- Keeps leaves, labels and grit over 2 mm out of a floor scrubber's clean-water tank while staff fill it by hand.
- Datum: the tank's top face.
- It hangs in an 80 mm hole through the 7 mm tank wall.
- A steel frame lies 6 mm above the tank, with a 104 mm opening round the hole.
- The filler's rubber cap has a plug of 75.6 mm diameter and pushes into this part.
- A tap hose gives up to 12 L/min, and the water mustn't back up over the rim.
- The tank's overflow has its lip 29 mm below the tank's top.
- It must lift out by hand for rinsing.
- Water with some detergent.
- Wanted: 2,000 a year.

This is a cup with a slotted floor, injection moulded in polypropylene, which detergent doesn't attack.

A 98 mm flange, 2 mm thick, rests on the tank and passes the frame's 104 mm opening, so the cup lifts straight out. Its body has 0.4 mm of play in the 80 mm hole at the top and narrows below, which serves as draft and makes it easy to drop back in. The wall is 2.2 mm. That leaves a bore of about 75 mm, which the cap's 75.6 mm plug grips. The cup is loose in its hole and weighs only about 31 g, so it comes up with the cap. That gives the hand a hold for rinsing, but the cup must be pulled off the cap and set back before filling, and the cap should be marked to say so.

The floor lies 40 mm down and has seven slots, 40 mm long and 2 mm wide: 554 mm² in all. With the cup full, 38 mm of water drive about 0.6 × 554 mm² × 0.86 m/s = 17 L/min through them. Once the tank is full to its overflow, its water stands above the cup's floor and only 29 mm are left to drive the flow: 0.6 × 554 mm² × 0.75 m/s = 15 L/min. So a 12 L/min hose doesn't flood it until the slots are about a fifth blocked. That holds only until the tank is full: a hose left on lifts the water above the overflow's lip, and as 12 L/min need 18 mm of head through clean slots, 11 mm over the lip flood even a clean cup. So staff must stay at the tap and shut it as soon as the tank is full.

The part in FreeCAD (millimetres):

```python
"""Filler strainer."""

import FreeCAD as App
import Part
from FreeCAD import Vector

FILLER_D = 80


def turned(section):
    points = [Vector(x, 0, z) for x, z in section]
    profile = Part.Face(Part.makePolygon(points + points[:1]))
    return profile.revolve(Vector(0, 0, 0), Vector(0, 0, 1), 360)


def ring(outside, bore, height, z=0.0):
    return turned([(bore / 2, z), (outside / 2, z), (outside / 2, z + height), (bore / 2, z + height)])


TANK_WALL = 7


def filler_body(wall=0.0):
    return turned([(0, -40 + wall), (FILLER_D / 2 - 3 - wall, -40 + wall), (FILLER_D / 2 - 0.4 - wall, -TANK_WALL), (FILLER_D / 2 - 0.2 - wall, wall), (0, wall)])


def slot(x, length, width, z, height):
    r = width / 2
    y = length / 2 - r
    outline = Part.Wire([
        Part.LineSegment(Vector(x + r, -y, z), Vector(x + r, y, z)).toShape(),
        Part.Arc(Vector(x + r, y, z), Vector(x, y + r, z), Vector(x - r, y, z)).toShape(),
        Part.LineSegment(Vector(x - r, y, z), Vector(x - r, -y, z)).toShape(),
        Part.Arc(Vector(x - r, -y, z), Vector(x, -y - r, z), Vector(x + r, -y, z)).toShape(),
    ])
    return Part.Face(outline).extrude(Vector(0, 0, height))


strainer = filler_body().fuse(ring(FILLER_D + 18, FILLER_D - 4, 2)).removeSplitter()
strainer = strainer.cut(filler_body(2.2))
for i in range(7):
    strainer = strainer.cut(slot((i - 3) * 7, 40, 2, -41, 5))

result = strainer.removeSplitter()
Part.show(result)
```
